The winding of a wind turbine's generator needs a solid body that holds, insulates and cools it between two rings of turning magnets. Heights are from the plane midway between the magnets.

- Pole faces: 13 mm to either side.
- Winding: 18 coils, 18 mm thick, between radii 168 and 292 mm; bare connecting wires reach radius 299.6 mm, and their soldered joints 300.8 mm.
- Mounting: nine metal sleeves, 16 mm outside, on a 312 mm circle, flush with both faces.
- Terminals: three 10 mm posts at radius 125 mm, from 3 mm behind the plane to 21 mm in front.
- Turning parts: spacers outside radius 306 mm; a 118 mm hub in the middle, with cooling air passing forward round it; the heads of the hub's screws reach out to radius 92 mm and forward to 5 mm behind the plane.
- Braking torque 800 N m; winding loss 440 W; never above 600 V.
- It must neither cog nor drag as the magnets pass.
- Outdoor air, 20 years. Yearly number: 300.

Anything magnetic here would cog, and anything conducting would carry eddy currents, so the body is epoxy. It is cast round the soldered winding under vacuum, because air left between the turns would weaken the insulation and hold heat.

The 26 mm between the poles is shared out as 18 mm of coil, 2 mm of resin on each side and 2 mm of air on each side. That makes a flat ring 22 mm thick. At 0.2 W/m K, 440 W through 0.22 m² of coil face warms the 2 mm cover by about 20 K.

The outside is 606 mm: 3.4 mm of resin covers the outermost wire and 2.2 mm its soldered joints, and the spacers pass 3 mm away. The 220 mm bore leaves 51 mm round the hub for air, 18 mm outside the heads of its screws, and 10 mm of resin inside the posts.

Braking loads each sleeve with 800 / (0.156 x 9) = 570 N, which the resin passes on from the coils.

CAD program (FreeCAD, mm):

```python
"""Stator casting. z points forward from its back face, which lies 11 mm behind the plane midway between the magnets."""

import FreeCAD as App
import Part
from FreeCAD import Vector
import math

MAGNET_R = 230
MAGNET_L = 80
COILS, COIL_LEG, COIL_T, STATOR_T, STATOR_D, STATOR_BORE = 18, 21.5, 18, 22, 606, 220
WIRE_D, WIRE_BEND, WIRE_LEG, WIRE_SIDE, WIRE_LEVEL, TAIL_LEVEL = 2.4, 20, 42, 3, 5, 7  # the links between the coils
STAR_LAP = 4  # degrees of the rim over which each phase's end is soldered to the star bar
STATOR_SCREWS, STATOR_PCD, POST_R, POST_D, POST_SUNK, POST_L = 9, 312, 125, 10, 14, 24
STATOR_SLEEVE_D = 16
CLEAR = {5: 5.5, 6: 6.6, 8: 9, 10: 11, 12: 13.5, 16: 17.5, 20: 22, 24: 26, 30: 33}
COIL_IN, COIL_OUT = MAGNET_R - MAGNET_L / 2 - COIL_LEG, MAGNET_R + MAGNET_L / 2 + COIL_LEG
WIRE_LAP_X = COIL_OUT + WIRE_D / 2
WIRE_KNEE = Vector(WIRE_LAP_X - WIRE_BEND, WIRE_LEG, 0)  # the centre of a link's first bend
WIRE_RIM_R, WIRE_KNEE_ANGLE = WIRE_KNEE.Length + WIRE_BEND, math.degrees(math.atan2(WIRE_KNEE.y, WIRE_KNEE.x))
STAR_BAR_R, STAR_BAR_ARC = WIRE_RIM_R + WIRE_D + 0.04, 2 * 360 / COILS + STAR_LAP
TAIL_L = COIL_IN - POST_R + POST_D / 2 + 1
Z = Vector(0, 0, 1)


def at(x=0, z=0, angle=0):
    """A place at (x, 0, z), turned about its own z."""
    return App.Placement(Vector(x, 0, z), App.Rotation(Z, angle))


def around(count, radius=0, z=0, start=0):
    """Places spaced evenly about z, each with its x outward."""
    return [at(angle=start + 360 * k / count) * at(radius, z) for k in range(count)]


def turned(point, angle):
    """A point turned about the z axis."""
    return App.Rotation(Z, angle).multVec(point)


def outline(points):
    """A closed outline of straight lines."""
    return Part.Face(Part.makePolygon([*points, points[0]]))


def round_piece(points):
    """A round piece from half its section, as (radius, z)."""
    return outline([Vector(r, 0, z) for r, z in points]).revolve(Vector(0, 0, 0), Z, 360)


def centred_box(length, width, height, x):
    return Part.makeBox(length, width, height, Vector(x - length / 2, -width / 2, -height / 2))


def ring(outside, bore, height):
    return Part.makeCylinder(outside / 2, height).cut(Part.makeCylinder(bore / 2, height))


STATOR_HOLES = around(STATOR_SCREWS, STATOR_PCD / 2, start=180 / COILS)
COIL_PLACES = around(COILS, z=STATOR_T / 2)
POST_PLACES = around(COILS, POST_R, STATOR_T - POST_SUNK)[:3]
LINK_PLACES = [place * at(z=WIRE_LEVEL * (k % 3 - 1)) for k, place in enumerate(COIL_PLACES[:-3])]  # each phase on its own level
STAR_PLACES = [place * at(z=-WIRE_LEVEL) for place in COIL_PLACES[-3:]]
STAR_BAR_PLACE = STAR_PLACES[0] * at(angle=WIRE_KNEE_ANGLE)
TAIL_PLACES = [place * at(COIL_IN, TAIL_LEVEL) for place in COIL_PLACES[:3]]


def coil_block(x_in, x_out, gap, radius):
    """A rounded wedge as thick as a coil, its sides a gap away from the borders of the coil's sector."""
    half = math.pi / COILS
    corners = [(x, x * math.tan(half) - gap / math.cos(half)) for x in (x_in, x_out)]
    points = [*corners, *[(x, -y) for x, y in corners[::-1]]]
    block = outline([Vector(x, y, -COIL_T / 2) for x, y in points]).extrude(Vector(0, 0, COIL_T))
    return block.makeFillet(radius, [e for e in block.Edges if e.BoundBox.ZLength > COIL_T / 2])


def make_coil():
    eye = coil_block(MAGNET_R - MAGNET_L / 2, MAGNET_R + MAGNET_L / 2, COIL_LEG + 1, 6)
    return coil_block(COIL_IN, COIL_OUT, 1, 6 + COIL_LEG).cut(eye)


def post_blank():
    r = POST_D / 2
    return round_piece([(0, 0), (r, 0), (r, 4), (r - 1.5, 4), (r - 1.5, 8), (r, 8), (r, POST_L), (0, POST_L)])  # the groove keys it in the resin


def make_stator_sleeve():
    """Cast in: it takes the screw's clamping force off the resin."""
    r, bore, groove = STATOR_SLEEVE_D / 2, CLEAR[8] / 2, STATOR_T / 2 - 2
    return round_piece([(bore, 0), (r, 0), (r, groove), (r - 1, groove), (r - 1, groove + 4), (r, groove + 4), (r, STATOR_T), (bore, STATOR_T)])


def link_start():
    """The points of a link's start: the ends of its leg, then the middle and the end of its first bend."""
    return [Vector(WIRE_LAP_X, WIRE_SIDE, 0), Vector(WIRE_LAP_X, WIRE_LEG, 0),
            WIRE_KNEE + turned(Vector(WIRE_BEND, 0, 0), WIRE_KNEE_ANGLE / 2), turned(Vector(WIRE_RIM_R, 0, 0), WIRE_KNEE_ANGLE)]


def make_wire(curves):
    """A round wire along curves that start at a link's lap."""
    path = Part.Wire([curve.toShape() for curve in curves])
    profile = Part.Wire([Part.Circle(Vector(WIRE_LAP_X, WIRE_SIDE, 0), Vector(0, 1, 0), WIRE_D / 2).toShape()])
    return path.makePipeShell([profile], True, False)


def make_coil_link():
    """A wire lapped on the end of one coil, led round the stator's rim, and lapped on the start of the next coil of its phase."""
    near = link_start()
    far = [turned(Vector(p.x, -p.y, 0), 3 * 360 / COILS) for p in near]
    rim = turned(Vector(WIRE_RIM_R, 0, 0), 3 * 180 / COILS)
    return make_wire([
        Part.LineSegment(near[0], near[1]),
        Part.Arc(near[1], near[2], near[3]),
        Part.Arc(near[3], rim, far[3]),
        Part.Arc(far[3], far[2], far[1]),
        Part.LineSegment(far[1], far[0]),
    ])


def make_star_link():
    """Leads the end of a phase's last coil to the star bar."""
    start, leg, bend, knee = link_start()
    return make_wire([
        Part.LineSegment(start, leg),
        Part.Arc(leg, bend, knee),
        Part.Arc(knee, turned(knee, STAR_LAP / 2), turned(knee, STAR_LAP)),
    ])


def make_star_bar():
    section = Part.Circle(Vector(STAR_BAR_R, 0, 0), Vector(0, 1, 0), WIRE_D / 2).toShape()
    return Part.Face(Part.Wire([section])).revolve(Vector(0, 0, 0), Z, STAR_BAR_ARC)


def star_joint():
    """The room that a star link's soldered lap on the star bar takes."""
    box = centred_box(2 * WIRE_D + 2, math.radians(STAR_LAP) * STAR_BAR_R + 4, WIRE_D + 1, (WIRE_RIM_R + STAR_BAR_R) / 2)
    return box.transformed(at(angle=WIRE_KNEE_ANGLE + STAR_LAP / 2).toMatrix())


def make_phase_tail():
    return Part.makeCylinder(WIRE_D / 2, TAIL_L, Vector(-TAIL_L, 0, 0), Vector(1, 0, 0))


def soldered_laps():
    """The room that a coil's two ends take, soldered to their links and sleeved."""
    return centred_box(2 * WIRE_D + 1, WIRE_LEG, COIL_T - 4, COIL_OUT)


inserts = [(soldered_laps(), COIL_PLACES), (make_coil(), COIL_PLACES), (post_blank(), POST_PLACES), (make_stator_sleeve(), STATOR_HOLES),
           (make_phase_tail(), TAIL_PLACES), (make_coil_link(), LINK_PLACES), (star_joint(), STAR_PLACES), (make_star_link(), STAR_PLACES), (make_star_bar(), [STAR_BAR_PLACE])]
part = ring(STATOR_D, STATOR_BORE, STATOR_T)
hole = Part.makeCylinder(STATOR_SLEEVE_D / 2 - 2, STATOR_T)
part = part.cut([hole.transformed(place.toMatrix()) for place in STATOR_HOLES])
for piece, places in inserts:
    part = part.cut([piece.transformed(place.toMatrix()) for place in places])

result = part.removeSplitter()
Part.show(result)
```
